A free-running front wheel on a small indoor robot needs its axle. Measure outwards from the inboard face of the inner bearing. Two ball bearings, 5 mm bore and 4 mm wide, sit at 0 to 4 and 11.7 to 15.7 mm; their inner rings are 6.3 mm across at the face and the outer rings begin at 8.5 mm. The wheel hub starts at 16 mm, with a 5 mm blind bore whose full diameter ends at 28 mm. A 2 mm spring pin crosses the hub at 22.5 mm and has to lock the axle to it.

The axle also keeps the inner bearing from sliding out inboard, where 5 mm is free. The wheel's middle is at 32.5 mm and carries 14 N, or 70 N in a knock. Once the hub is on, the fitter can't see the axle's pin hole and has to line it up from the inboard end. Yearly need: 2,000.

It's a round part with a head, so I turn it from 303 stainless bar, which cuts freely and doesn't rust. The shank is 4.99 mm, a sliding fit in both bearings and the hub. At 27.5 mm long it stops 0.5 mm short of the end of the hub's bore.

The head is 6.5 mm across and 1.5 mm thick. It bears on the inner ring and stays clear of the outer ring, so it can't brake the wheel.

The weakest section is at the 2 mm cross hole, where about 3.9 mm³ of section modulus is left. In a 70 N knock the hub presses on the axle's end with about 105 N, 4.5 mm beyond the hole: roughly 120 MPa, about half of what 303 yields at.

A 2.5 mm hexagon socket is broached into the head with its flats square to the cross hole. The hexagon looks the same every 60°, so a key put in afterwards leaves three directions to try. The fitter therefore puts the key in before the hub goes on, notes how its arm lies to the hole, and leaves it there: the arm then shows where the hidden hole points.

The part in CadQuery (millimetres):

```python
"""Stub axle."""

import math

import cadquery as cq

DRILL_POINT = 0.3  # height of a 118 degree point, in diameters
TRACK = 164
SEAT_Z = 2
HUB_L = 18
HUB_Y = TRACK / 2 + SEAT_Z - HUB_L
KINGPIN_Y = 56
KNUCKLE_IN = 6.5
BEARING_ID = 5
AXLE_PLAY, AXLE_L, AXLE_HEAD_D, AXLE_HEAD_H = 0.01, 27.5, 6.5, 1.5
AXLE_KEY, AXLE_SOCKET = 2.5, 1.5  # hexagon socket, its flats square to the cross hole
CROSS_PIN_D = 2
CROSS_PIN_Z = 6
AXLE_Y = KINGPIN_Y - KNUCKLE_IN


def turned(*points):
    """A half section (r, z) in the XZ plane, revolved about Z."""
    return cq.Workplane("XZ").polyline(points).close().revolve(360, (0, 0, 0), (0, 1, 0))


def key_socket(flats, depth):
    """A hexagon broached down from z = 0 into a drilled pilot."""
    floor = -depth - 0.3
    pilot = turned((0, 0), (flats / 2 - 0.01, 0), (flats / 2 - 0.01, floor), (0, floor - DRILL_POINT * flats))
    hexagon = cq.Workplane("XY").polygon(6, flats / math.cos(math.pi / 6)).extrude(-depth)
    return pilot.union(hexagon)


r, head = (BEARING_ID - AXLE_PLAY) / 2, AXLE_HEAD_D / 2
axle = turned(
    (0, -AXLE_HEAD_H),
    (head - 0.3, -AXLE_HEAD_H),
    (head, 0.3 - AXLE_HEAD_H),
    (head, 0),
    (r, 0),
    (r, AXLE_L - 0.4),
    (r - 0.4, AXLE_L),
    (0, AXLE_L),
)
cross_hole = (
    cq.Workplane("XZ")
    .center(0, HUB_Y + CROSS_PIN_Z - AXLE_Y)
    .circle(CROSS_PIN_D / 2)
    .extrude(BEARING_ID, both=True)
)
socket = (
    key_socket(AXLE_KEY, AXLE_SOCKET)
    .rotate((0, 0, 0), (1, 0, 0), 180)
    .translate((0, 0, -AXLE_HEAD_H))
)

result = axle.cut(cross_hole).cut(socket)
```
